The last gear of a robot servo, with the shaft that leaves the case. Levels in mm from the rear bearing's front face, toward the driven end.
- Bearings 6×13×3.5: level −3.5 to 0 and 11.2 to 14.7.
- Driving pinion: 12 teeth, module 0.5, 20°, shift 0.5, centres 12.75 apart, free from level 2.95 to 8.25; reduction 3.25:1, backlash 0.02.
- Chamber radius 10.2. Neighbouring wheels come within radius 3.57 at level 0.2 to 1.2, and 3.87 from 8.25 to 11.
- Drive disc: 25-tooth servo spline, 5.9 outside, level 14.6 to 18.4; it seats on the shaft's end at 18.9 and is held by an M3 screw reaching 4.7 in.
- Magnet carrier: 2.95 stem, 3 long, bonded into the rear end at −3.6.
- 6.55 N·m at stall, 60 rpm, endless; light weight wanted.
- 1,500 a year.

Wheel, shaft and spline are one piece of 16MnCr5, so the full 6.55 N·m crosses no joint. It is turned, the wheel is hobbed and the spline rolled while the shaft is still solid, then it is drilled and tapped, case hardened all over and ground on the journals. A 20 mm hob would run 2.6 mm past the spline, and the groove there is only 1 mm wide, so it would cut into the front journal.

The reduction gives 39 teeth. With a shift of −0.5 the centres stay at 12.75 mm and the tips are 20 mm across, 0.2 mm inside the chamber. A face width of 5.05 mm uses most of the free length of the pinion and carries 670 N.

Journals are 5.99 mm, a slip fit in the bearings. Between them the shaft is 6.8 mm, which passes the nearest wheel by 0.17 mm. Its shoulders leave 0.1 mm of float, so clamping the case cannot load the balls.

The weakest section is a 5.25 mm round groove at the spline's root, bored for M3: 16 × 6,550 × 5.25 / π(5.25⁴ − 3⁴) = 260 MPa in shear. Six 3.3 mm holes lighten the wheel.

The model, in build123d:

```python
"""Output gear. Z runs toward the driven end; the brief's level 0 lies at FLOOR_Z, 2.5 above the origin."""

import math
from build123d import *

EDGE = 0.2  # broken edges
LEAD = 0.3  # lead-in of seats
PITCH = {1.6: 0.35, 2: 0.4, 2.5: 0.45, 3: 0.5}
TAP_RUN_ON = 2  # pitches of drilled hole under a blind thread
STAGES = [(0.3, (10, 0.45), (61, -0.92)), (0.3, (15, 0.6), (56, -1.07)), (0.3, (12, 0.4), (58, -0.4)), (0.5, (12, 0.5), (39, -0.5))]
BACKLASH = [0.05, 0.05, 0.03, 0.02]  # of each mesh; with the play of the running fits, they leave the output less than 0.5 degrees of free play
WHEEL_Z = [(2.7, 3.7), (3.95, 5.2), (10.75, 13.5), (5.45, 10.5)]  # faces of the four wheels
FLOOR_Z = 2.5
CEILING_Z = 13.7
BEARING_BORE = 6
BEARING_W = 3.5
DECK_BEARING_Z = FLOOR_Z - BEARING_W
SHAFT_D = BEARING_BORE - 0.01  # g6, a slip fit in the inner rings
WEB_HOLES, WEB_HOLE_D, WEB_CIRCLE = 6, 3.3, 11.4  # lighten the output wheel
SHOULDER_D, ROOT_R = 6.8, 0.5  # of the shaft, at each inner ring and at the wheel
END_FLOAT = 0.1  # of the shaft between its bearings, so that the case screws cannot load the balls
SHOULDER_Z = (FLOOR_Z + END_FLOAT / 2, CEILING_Z - END_FLOAT / 2)
SPLINE_D, SPLINE_ROOT_D, SPLINE_TEETH, SPLINE_MODULE, SPLINE_ANGLE = 5.9, 5.3, 25, 0.225, 30  # the 25T servo spline
SPLINE_Z, NOSE_D, SHAFT_END_Z, SHAFT_THREAD_L = (17.1, 20.9), 4.8, 21.4, 5.6
RUN_OUT_D, RUN_OUT_R = 5.25, 0.5  # a round groove, which also leads the journal into its bearing
TAIL_Z = DECK_BEARING_Z - 0.1
STEM_HOLE_D = 3
STEM_HOLE_L = 3.5
CENTRE_SCREW_D = 3
ON_BASE = (Align.CENTER, Align.CENTER, Align.MIN)


def level(z):
    return Plane.XY.offset(z)


def polar(r, a):
    return r * math.cos(a), r * math.sin(a)


def turned(points):
    """The solid of a closed (radius, z) profile."""
    with BuildPart() as body:
        with BuildSketch(Plane.XZ) as section:
            with BuildLine():
                Polyline(*points, close=True)
            make_face()
        revolve(section.sketch, Axis.Z)
    return body.part


def seat(d, mouth, floor, lead=LEAD):
    """The room of a flat-bottomed bore with a lead-in at its mouth."""
    way = math.copysign(1, floor - mouth)
    return turned([(0, mouth), (d / 2 + lead, mouth), (d / 2, mouth + way * lead), (d / 2, floor), (0, floor)])


def tapped(d, mouth, end):
    """The room of a blind thread, with the tap drill running on past it."""
    way, core = math.copysign(1, end - mouth), (d - PITCH[d]) / 2
    floor = end + way * TAP_RUN_ON * PITCH[d]
    return turned([(0, mouth), (d / 2, mouth), (d / 2, end), (core, end), (core, floor), (0, floor + way * core * math.tan(math.radians(20)))])


def wheel_teeth(stage):
    module, _, wheel = STAGES[stage]
    return module, *wheel, BACKLASH[stage], 20


SPLINE = (SPLINE_MODULE, SPLINE_TEETH, 0, 0, SPLINE_ANGLE)


def tip_d(gear):
    module, teeth, shift, *_ = gear
    return round(module * (teeth + 2 + 2 * shift), 2)


def root_d(gear):
    module, teeth, shift, *_ = gear
    return SPLINE_ROOT_D if gear == SPLINE else module * (teeth - 2.5 + 2 * shift)


def half_tooth(gear, r):
    """Half the angle that an involute tooth spans at radius r."""
    module, teeth, shift, thinning, angle = gear
    pressure = math.radians(angle)
    local = math.acos(min(1, module * teeth / 2 * math.cos(pressure) / r))
    return (math.pi / 2 + 2 * shift * math.tan(pressure) - thinning / module) / teeth + math.tan(pressure) - pressure - math.tan(local) + local


def gear_outline(gear, outside=None):
    """Involute teeth, the first on +X."""
    teeth, root, tip = gear[1], root_d(gear) / 2, (outside or tip_d(gear)) / 2
    flank = [(r, half_tooth(gear, r)) for r in (root + (tip - root) * k / 6 for k in range(7))]
    pitch = 2 * math.pi / teeth
    with BuildSketch() as outline:
        with BuildLine():
            for a in (i * pitch for i in range(teeth)):
                rise = Spline([polar(r, a - h) for r, h in flank])
                fall = Spline([polar(r, a + h) for r, h in flank[::-1]])
                ThreePointArc(rise @ 1, polar(tip, a), fall @ 0)
                ThreePointArc(fall @ 1, polar(root, a + pitch / 2), polar(root, a + pitch - flank[0][1]))
        make_face()
    return outline.sketch


def length(levels):
    return round(levels[1] - levels[0], 3)


def output_shaft_profile():
    """Radius and level of the shaft's steps, from the magnet's end to the spline."""
    journal, shoulder, (rear, front) = SHAFT_D / 2, SHOULDER_D / 2, SHOULDER_Z
    return [(journal - LEAD, TAIL_Z), (journal, TAIL_Z + LEAD), (journal, rear), (shoulder, rear), (shoulder, front), (journal, front), (journal, SPLINE_Z[0])]


with BuildPart() as gear:
    add(turned([(0, TAIL_Z), *output_shaft_profile(), (0, SPLINE_Z[0])]))
    with BuildSketch(level(WHEEL_Z[3][0])):
        add(gear_outline(wheel_teeth(3)))
    extrude(amount=length(WHEEL_Z[3]))
    fillet([e for e in gear.edges().filter_by(GeomType.CIRCLE) if e.radius < SHOULDER_D and round(e.center().Z, 2) in WHEEL_Z[3]], ROOT_R)
    with PolarLocations(WEB_CIRCLE / 2, WEB_HOLES):
        Hole(WEB_HOLE_D / 2)
    with BuildSketch(level(SPLINE_Z[0])):
        add(gear_outline(SPLINE, SPLINE_D))
    extrude(amount=length(SPLINE_Z))
    with Locations(level(SPLINE_Z[0])):
        Torus(RUN_OUT_D / 2 + RUN_OUT_R, RUN_OUT_R, mode=Mode.SUBTRACT)
    with Locations(level(SPLINE_Z[1])):
        Cylinder(NOSE_D / 2, SHAFT_END_Z - SPLINE_Z[1], align=ON_BASE)
    chamfer(gear.edges().group_by(Axis.Z)[-1], EDGE)
    add(tapped(CENTRE_SCREW_D, SHAFT_END_Z, SHAFT_END_Z - SHAFT_THREAD_L), mode=Mode.SUBTRACT)
    add(seat(STEM_HOLE_D, TAIL_Z, TAIL_Z + STEM_HOLE_L), mode=Mode.SUBTRACT)

result = gear.part
```
